If a small survey boat fills with water, fixed buoyancy in its bow has to help hold it up. This part supplies at least 0.6 litre of that.

The free room is under a printed frame in the foredeck, whose ribs end in one level plane. Two of these ribs, 6 mm thick and 60 mm either side of the centreline, run fore and aft over the front half of the room. From that plane it goes down 65 mm and is 64 mm long, fore and aft. The hull narrows forward and downward. Half-widths from the centreline:
- top: 95 mm at the front, 140 mm at the back;
- bottom: 55 mm at the front, 110 mm at the back.

Further needs:
- It must not soak up water over years, nor lose its lift if punctured.
- It adds as little mass as possible; under 50 g.
- It is fixed to the ribs, and comes away with the deck.
- 60 a year, made with a saw and no moulds.

A bag would fill the room better, but a puncture empties it. Closed-cell foam keeps its lift when damaged, so I saw a block from plank, 65 mm high and 60 mm fore and aft.

A plain rectangular block would have to fit the narrowest corner, 55 mm either side, and would hold only 0.43 litre. The ends must follow the hull. One compound cut at each end does it: 37° for the narrowing toward the bow and 27° for the narrowing toward the keel. The block is then 180 mm wide through its middle, from about 102 mm at the lower front edge to 258 mm at the upper back edge.

The volume is 65 × 60 × 180 mm = 0.70 litre, and at 30 kg/m³ it weighs 21 g. At the tightest corner, low at the front, only about 2 mm remain to the hull, so the block must be sawn and placed with care. The flat top is glued to the ribs.

The model, in CadQuery:

```python
"""Bow flotation block. Its ends are sawn to follow the bow.
x points up, y to port and z aft, from the block's middle; the ribs meet its top, at x = FOAM_W / 2."""

import math
import cadquery as cq

FOAM_W = 65
BOW_FOAM_L = 180
BOW_FOAM_T = 60
BOW_FOAM_MITRE = 37
BOW_FOAM_BEVEL = 27
SIDES = (1, -1)  # port, starboard


def tan(a):
    return math.tan(math.radians(a))


result = cq.Workplane("XY").box(FOAM_W, 2 * BOW_FOAM_L, BOW_FOAM_T)
for s in SIDES:
    saw = cq.Plane(
        origin=(0, s * BOW_FOAM_L / 2, 0),
        xDir=(s, tan(BOW_FOAM_BEVEL), 0),
        normal=(-tan(BOW_FOAM_BEVEL), s, -tan(BOW_FOAM_MITRE)),
    )
    offcut = cq.Workplane(saw).rect(2 * BOW_FOAM_L, 2 * BOW_FOAM_L).extrude(BOW_FOAM_L)
    result = result.cut(offcut)
```
